- Removable top of one motor pod on a toy quadcopter. Taking it off must bare the motor and its connector.
- Datum: rotor axis at the seam, z up, +x away from the body.
- Lower shell: rim at z 0, pod radius 12.2, arm running inboard to the body, with two air outlets in its floor at x -20 to -13. Screws from below: 1.7 mm at (-24, -1.6), 1.4 mm at (13.6, 0).
- Upper shell: covers the arm inboard of x -30. Its tongue reaches under the cap to x -20.5, with a 3.9 mm eye for the boss of the screw at x -24.
- Motor: 8.5 mm can at x -8.6, top at z 15.35; terminal and leads on its inboard side reach z 16.65. It sheds 1.3 W in a hover and must not creep up out of its seat.
- Rotor: bearing tube to z 5.55; a 4 mm collar turns above it, and from z 10.55 up the propeller's hub, at most 5.6 mm across. Blades sweep above z 19.5.
- Guard: rests at z 6.5, with a 1.7 mm screw from above at x 5.5.
- Motor connector: top at z 2.5, at x -28 to -23, y 3.1; to be kept down.
- 400,000 a year; two mould slides at most.

The motor stands higher than the pod, so the cap grows a tower over it. The tower stops at z 18, which leaves about 1.5 mm under the blades. It is 10.8 mm across with 0.75 mm walls, so air has at least 0.4 mm all round the can. Rotor wash enters through a slot in the top and two 2.8 x 4.5 mm windows. The windows face 90 degrees apart, and two slides core them.

Two ribs inside the tower stop the can after 0.25 mm of creep, before the leads reach the roof. The tower's foot flares inboard and guides the leads in as the cap comes down.

The guard's screw gets a boss hanging from the roof, and the outer cap screw a small lug outside the pod wall. Another rib ends 0.2 mm above the connector and keeps it from rising. A 5 mm hole clears the turning collar. PP keeps the cap light and lets it take knocks.

The part in build123d (millimetres):

```python
"""Pod cap. Once that side's propellers and guard are off, it lifts off without the upper shell, and bares the motor and its plug."""

import functools
import math
from build123d import *

WALL = 0.75
RIB = 0.7
DRAFT = 0.7
CLEAR = 0.2
ARM = [(-84, 12.6, 9), (-70, 12, 8.8), (-53, 10.7, 8.4), (-30, 8.8, 7.4), (-20, 8.2, 6.8), (-12, 8.6, 6.3), (-4, 10.2, 6)]
ARM_FLOOR = -6.2
CAP_SEAM = -30
SEAM_GAP = 0.1
LIP = 1.5
POD_R, POD_LEAN, POD_SHOULDER, POD_TOP_R, POD_TOP, POD_EDGE = 12.2, 0.3, 4.3, 10.2, 6.5, 1
TOWER_D, TOWER_TOP, TOWER_EDGE, WIRE_WAY = 10.8, 18, 1.2, 1.1
FLARE_X, FLARE_R, FLARE_Z, INLET_D, INLET_L = -11.6, (5.2, 3.4), (4.5, 9), 3, 1.5
WINDOW_W, WINDOW_H, WINDOW_Z, WINDOW_ANGLES = 2.8, 4.5, 12.8, (135, 225)
LUG_X = 13.6
LUG_D = 3.6
LUG_TOP = 4.2
SHELL_SCREW = (1.7, 6, 3.2, 1.4)
SMALL_SCREW = (1.4, 4, 2.7, 1.2)
GUARD_SCREW = (1.7, 7, 4.6, 1.5)
PILOT = 0.8
BOSS_D = 3.4
CAP_SCREW_X = -24
CAP_SCREW_Y = -1.6
MODULE = 0.3
PINION_TEETH = 11
GEAR_TEETH = 46
MOTOR_X = -(MODULE * (PINION_TEETH + GEAR_TEETH) / 2 + 0.05)
MOTOR_L = 20
STOP_GAP = 0.25
CARRIER_Z = ARM_FLOOR + WALL
CARRIER_PLATE = 0.8
CARRIER_TOP, MOTOR_Z = POD_TOP - WALL - CLEAR, CARRIER_Z + CARRIER_PLATE
COLLAR_D = 4
GUARD_SCREW_X = 5.5
GUARD_BOSS_Z = 1.5
POST_FOOT = 8.6
SOCKET = (5, 6, 3.6)
MOTOR_SOCKET_AT = (-23, 3.1, -0.5)
CRADLE_X = -26.3
SLOPE = math.tan(math.radians(DRAFT))


def boss(d, tip, root, x=0, y=0):
    """A drafted pin, boss or cored hole: d across at the height tip, wider toward root."""
    way = Plane((x, y, tip), z_dir=(0, 0, root - tip))
    return Solid.make_cone(d / 2, d / 2 + SLOPE * abs(root - tip), abs(root - tip), way)


def rib(x0, x1, y0, y1, tip, root):
    """A drafted rib or pocket: x0 to x1 by y0 to y1 at the height tip, wider toward root."""
    x0, x1, y0, y1 = *sorted((x0, x1)), *sorted((y0, y1))
    rims = [Wire.make_polygon([(x0 - g, y0 - g, z), (x1 + g, y0 - g, z), (x1 + g, y1 + g, z), (x0 - g, y1 + g, z)])
            for z, g in ((tip, 0), (root, SLOPE * abs(root - tip)))]
    return Solid.make_loft(rims, ruled=True)


def oval(x0, x1, d, tip, root, round_off=0):
    """A drafted boss with round ends about x0 and x1: d wide at the height tip, where its edge may be rounded."""
    with BuildPart() as part:
        for z, width in ((tip, d), (root, d + 2 * SLOPE * abs(root - tip))):
            with BuildSketch(Plane.XY.offset(z)):
                SlotCenterPoint(((x0 + x1) / 2, 0), (x1, 0), width)
        loft(ruled=True)
        if round_off:
            fillet(part.faces().sort_by(Axis.Z)[-1 if tip > root else 0].edges(), round_off)
    return part.part


def turned(outline, corners=()):
    """A body of revolution about z from its (radius, height) outline; corners: (point's number, fillet radius)."""
    with BuildPart() as part:
        with BuildSketch(Plane.XZ) as half:
            Polygon(*outline, align=None)
            for k, radius in corners:
                fillet(half.vertices().sort_by_distance((*outline[k], 0))[0], radius)
        revolve(axis=Axis.Z)
    return part.part


def pilot(screw, mouth, end, x=0, y=0):
    """The cored hole that a tapping screw cuts its thread in, from the height of its mouth, with a lead-in, to that of its end."""
    depth, way = abs(end - mouth), math.copysign(1, end - mouth)
    r = screw[0] * PILOT / 2 + 0.02
    outline = [(0, -0.5), (r + 0.25, -0.5), (r + 0.25, 0), (r, 0.3), (r - SLOPE * depth, depth), (0, depth)]
    return Pos(x, y, mouth) * turned([(a, way * b) for a, b in outline])


def arch(x, w, h):
    side = [(w, 0), (0.93 * w, 0.7 * h), (0.62 * w, 1.15 * h)]
    crown = Edge.make_bezier(*[(x, -y, z) for y, z in side], (x, 0, 1.02 * h), *[(x, y, z) for y, z in side[::-1]])
    return Wire([crown, Edge.make_line((x, w, 0), (x, -w, 0))])


def lofted(sections):
    """A smooth loft whose level faces are true planes."""
    faces = Solid.make_loft(sections).faces()
    return Solid(Shell([Face(f.outer_wire()) if f.bounding_box().size.Z < 0.001 else f for f in faces])).fix()


@functools.cache
def arm_top(wall=0):
    return lofted([arch(x, w - 1.05 * wall, h - 1.08 * wall) for x, w, h in ARM])


def arm_size(x):
    """The arm's half width and height at x."""
    a, b = next(pair for pair in zip(ARM, ARM[1:]) if x <= pair[1][0])
    return [u + (v - u) * (x - a[0]) / (b[0] - a[0]) for u, v in zip(a[1:], b[1:])]


def arm_stretch(wall, x0, x1):
    """The length of the arm's top between two drafted cuts."""
    return arm_top(wall) & rib(x0, x1, -20, 20, 12, -1)


def pod_top(wall=0):
    r = POD_R - wall
    return turned([(0, 0), (r, 0), (r - POD_LEAN, POD_SHOULDER - 0.4 * wall), (POD_TOP_R - 0.4 * wall, POD_TOP - wall), (0, POD_TOP - wall)],
                  [(2, POD_EDGE - wall), (3, POD_EDGE - wall)])


def tower(wall=0):
    """The motor's housing. Its foot flares toward the body, and leads the motor's wires in as the cap comes down."""
    flare = turned([(0, FLARE_Z[0] - wall), *[(r - 1.1 * wall, z) for r, z in zip(FLARE_R, (FLARE_Z[0] - wall, FLARE_Z[1]))], (0, FLARE_Z[1])])
    return oval(MOTOR_X - WIRE_WAY, MOTOR_X, TOWER_D - 2 * wall, TOWER_TOP - wall, POD_SHOULDER - 1.3 - wall, TOWER_EDGE - wall) + Pos(FLARE_X, 0) * flare


def tower_windows(reach):
    with BuildPart() as part:
        for angle in WINDOW_ANGLES:
            way = Vector(1, 0, 0).rotate(Axis.Z, angle)
            with BuildSketch(Plane(Vector(MOTOR_X - WIRE_WAY, 0, WINDOW_Z) + way * 3.5, x_dir=(0, 0, 1), z_dir=way)):
                SlotOverall(WINDOW_H, WINDOW_W)
        extrude(amount=reach)
    return part.part.solids()


start = CAP_SEAM + SEAM_GAP + 12 * SLOPE
with BuildPart() as room:
    add([arm_stretch(WALL, CAP_SEAM - LIP, 0), pod_top(WALL), tower(WALL)])
    add([boss(BOSS_D, -1, POD_TOP + 0.5, CAP_SCREW_X, CAP_SCREW_Y), boss(BOSS_D, GUARD_BOSS_Z, POD_TOP, GUARD_SCREW_X)], mode=Mode.SUBTRACT)
    add([rib(MOTOR_X - RIB / 2, MOTOR_X + RIB / 2, side * 2.5, side * TOWER_D / 2, MOTOR_Z + MOTOR_L + STOP_GAP, TOWER_TOP) for side in (-1, 1)], mode=Mode.SUBTRACT)  # motor stops
    y, z = MOTOR_SOCKET_AT[1:]
    add(rib(CRADLE_X - RIB / 2, CRADLE_X + RIB / 2, y - RIB, y + SOCKET[2] / 2, z + SOCKET[1] / 2 + CLEAR, POST_FOOT), mode=Mode.SUBTRACT)  # keeps the motor's connector down
with BuildPart() as part:
    add([arm_stretch(0, start, 0), pod_top(), tower()])
    add(oval(POD_R - WALL, LUG_X, LUG_D, LUG_TOP, 0, 0.6))
    add(room.part, mode=Mode.SUBTRACT)
    add([pilot(SHELL_SCREW, 0, arm_size(CAP_SCREW_X)[1] - 1.6 * WALL, CAP_SCREW_X, CAP_SCREW_Y), pilot(SMALL_SCREW, 0, LUG_TOP - 0.8, LUG_X), pilot(GUARD_SCREW, POD_TOP, GUARD_BOSS_Z - 0.4, GUARD_SCREW_X)], mode=Mode.SUBTRACT)
    add(boss(COLLAR_D + 1, POD_TOP + 1, CARRIER_TOP - 1), mode=Mode.SUBTRACT)
    add(oval(MOTOR_X - INLET_L, MOTOR_X, INLET_D, TOWER_TOP + 1, TOWER_TOP - 2), mode=Mode.SUBTRACT)  # takes in the propeller's wash, over the motor's terminal
    add(tower_windows(3), mode=Mode.SUBTRACT)

result = part.part
```
